Needed: 100,000 covers a year for the battery bay under a toy dog. Heights count down from the body's seam and x runs forward. The opening in the belly runs from x −33.15 to 28.15 and up to a rim 13 mm below the seam, and the cover continues the belly's rounded skin, which is 19.5 mm down at its deepest. Behind it lie three AAA cells side by side, up to 10.5 mm across, with their axes 10.8 mm down and 10.8 mm apart; their 35 g must stay in place when the toy is dropped. A child must not be able to open it without a tool, and its fastener must stay with it.

The cover follows the belly's curve, so it is moulded in ABS with a 1.5 mm wall, like a piece cut from the skin. It is 61 mm long, which leaves 0.15 mm at each end of the opening.

One screw is enough if the other end hooks in. A tab 8 mm wide and 1.2 mm thick stands out 2 mm at the rear and, past the 0.15 mm gap, reaches 1.85 mm into the belly. At the front, a 7.2 mm boss takes a captive 2.3 mm screw, whose head sits in a 4.8 mm well. The 2.5 mm hole lets the thread through, so a 4.4 mm toothed washer, sprung on to the screw's 1.7 mm waist inside the cover, keeps the screw there. A plain snap would open without a tool.

Two cross ribs, 1.2 mm thick, stop 16.1 mm below the seam. The largest cell reaches 10.8 + 5.25 = 16.05 mm, so the ribs keep the cells up in their contacts without pressing on them.

The part in CadQuery (millimetres):

```python
"""Battery door."""

import math
import cadquery as cq

WALL, THIN, DRAFT, SEAM_DRAFT = 1.5, 1.2, 0.6, 1.5
CLEAR = 2.5
WELL = 4.8
TUBE = 7.2
TORSO_X, TORSO_LONG, TORSO_HALF, TORSO_FULL = -5.5, 50, 23, 2.9
BELLY_DEEP, BELLY_FULL = 19.5, 3.1
CELL_D = 10.3
CELL_Z = -10.8
BAY_FROM = -30
BAY_TO = 20
DOOR_FROM = -33
DOOR_TO = 28
DOOR_Z = -13
DOOR_SCREW_X = 24
DOOR_TAB = 4
TAB_Z = -16.1


def sin(degrees):
    return math.sin(math.radians(degrees))


def cos(degrees):
    return math.cos(math.radians(degrees))


def tan(degrees):
    return math.tan(math.radians(degrees))


def dome(share, full):
    """1 in the middle, 0 at the rim; full is 2 for an ellipse and more for a fuller curve."""
    return max(1 - abs(share) ** full, 0) ** (1 / full)


def spaced(fine, count, apart=math.dist):
    """That many rows of numbers, evenly spaced along a finely given run of them."""
    run = [0]
    for a, b in zip(fine, fine[1:]):
        run.append(run[-1] + apart(a, b))
    rows = []
    for k in range(count):
        s = run[-1] * k / (count - 1)
        i = next((i for i, r in enumerate(run) if r > s), len(run) - 1)
        t = (s - run[i - 1]) / (run[i] - run[i - 1])
        rows.append(tuple(a + (b - a) * t for a, b in zip(fine[i - 1], fine[i])))
    return rows


def lofted(rings, wall=0.0):
    """A solid through closed rings of points, each anticlockwise about the way to the next. With wall: that far inside. It runs out through its first ring."""
    rings = [[cq.Vector(*p) for p in ring] for ring in rings]
    count, last = len(rings[0]), len(rings) - 1

    def outward(j, k):
        around = rings[j][(k + 1) % count] - rings[j][k - 1]
        return around.cross(rings[min(j + 1, last)][k] - rings[max(j - 1, 0)][k]).normalized()

    lines = [[rings[j][k] - outward(j, k) * wall for k in range(count)] for j in range(last + 1)]
    for j in (0, last):
        axis = (rings[j][count // 4] - rings[j][-count // 4]).cross(rings[j][count // 2] - rings[j][0]).normalized()
        level = sum(p.dot(axis) for p in lines[j]) / count if j else rings[0][0].dot(axis) - abs(wall)
        lines[j] = [p + axis * (level - p.dot(axis)) for p in lines[j]]
    wires = [
        cq.Wire.assembleEdges([cq.Edge.makeSpline(line, periodic=True, parameters=list(range(count + 1)))])
        for line in lines
    ]
    return cq.Solid.makeLoft(wires)


def pillow(height, share, pole, spokes, rings, tip):
    """Rings over the plane z = 0, from the seam, where share(x, y) is 1, up to a small flat over the pole; height(x, y) gives the surface, which leans in by the draft."""
    seam = []
    for k in range(721):
        near, far = 0, 100
        for _ in range(40):
            r = (near + far) / 2
            near, far = (r, far) if share(pole[0] + r * sin(k / 2), pole[1] - r * cos(k / 2)) < 1 else (near, r)
        seam.append((near, k / 2))
    ribs = []
    for reach, angle in spaced(seam, spokes + 1, lambda a, b: math.hypot(a[0] - b[0], a[0] * math.radians(a[1] - b[1])))[:-1]:
        fine = []
        for i in range(161):
            r = reach * (1 - (1 - tip) * (i / 160) ** 3)
            z = height(pole[0] + r * sin(angle), pole[1] - r * cos(angle)) if i else 0
            r -= z * tan(SEAM_DRAFT) * math.exp(-z / 12) * r / reach
            fine.append((pole[0] + r * sin(angle), pole[1] - r * cos(angle), z))
        ribs.append(spaced(fine, rings))
    top = sum(rib[-1][2] for rib in ribs) / spokes
    return [*list(zip(*ribs))[:-1], [(*rib[-1][:2], top) for rib in ribs]]


def pin(z, d, length, draft=0.0):
    """A round pin or hole on the screw's axis, down from z, which narrows along the way by its draft."""
    at, way = cq.Vector(DOOR_SCREW_X, 0, z), cq.Vector(0, 0, -1)
    if draft:
        solid = cq.Solid.makeCone(d / 2, d / 2 - length * tan(draft), length, at, way)
    else:
        solid = cq.Solid.makeCylinder(d / 2, length, at, way)
    return cq.Workplane(obj=solid.rotate(at, at + way, 130))


def box(xs, ys, zs):
    size = [abs(b - a) for a, b in (xs, ys, zs)]
    return cq.Workplane("XY", origin=(min(xs), min(ys), min(zs))).box(*size, centered=False)


def torso_share(x, y):
    return abs((x - TORSO_X) / TORSO_LONG) ** TORSO_FULL + abs(y / TORSO_HALF) ** TORSO_FULL


def torso_height(x, y, high, full):
    size = dome((x - TORSO_X) / TORSO_LONG, TORSO_FULL)
    return high * size * dome(y / TORSO_HALF / size, full) if size else 0


def make_battery_door():
    half = pillow(lambda x, y: torso_height(x, y, BELLY_DEEP, BELLY_FULL), torso_share, (TORSO_X, 0), 56, 16, 0.05)
    belly = [[(x, -y, -z) for x, y, z in ring] for ring in half]

    room = cq.Workplane(obj=lofted(belly, WALL))
    for x in (BAY_FROM + 12, BAY_TO - 12):
        room = room.cut(box((x - THIN / 2, x + THIN / 2), (-12, 12), (CELL_Z - CELL_D / 2 - 0.15, -22)))
    room = room.cut(pin(DOOR_Z, TUBE, 8, -DRAFT)).cut(
        box((DOOR_FROM - 1, DOOR_FROM + 1.8), (-DOOR_TAB, DOOR_TAB), (TAB_Z + THIN, -22))
    )

    return (
        cq.Workplane(obj=lofted(belly))
        .intersect(box((DOOR_FROM, DOOR_TO), (-30, 30), (DOOR_Z, -24)))
        .cut(room)
        .union(box((DOOR_FROM - 2, DOOR_FROM), (-DOOR_TAB, DOOR_TAB), (TAB_Z, TAB_Z + THIN)))
        .cut(pin(DOOR_Z - WALL, WELL, 6, -DRAFT))
        .cut(pin(DOOR_Z, CLEAR, 2))
    )


result = make_battery_door()
```
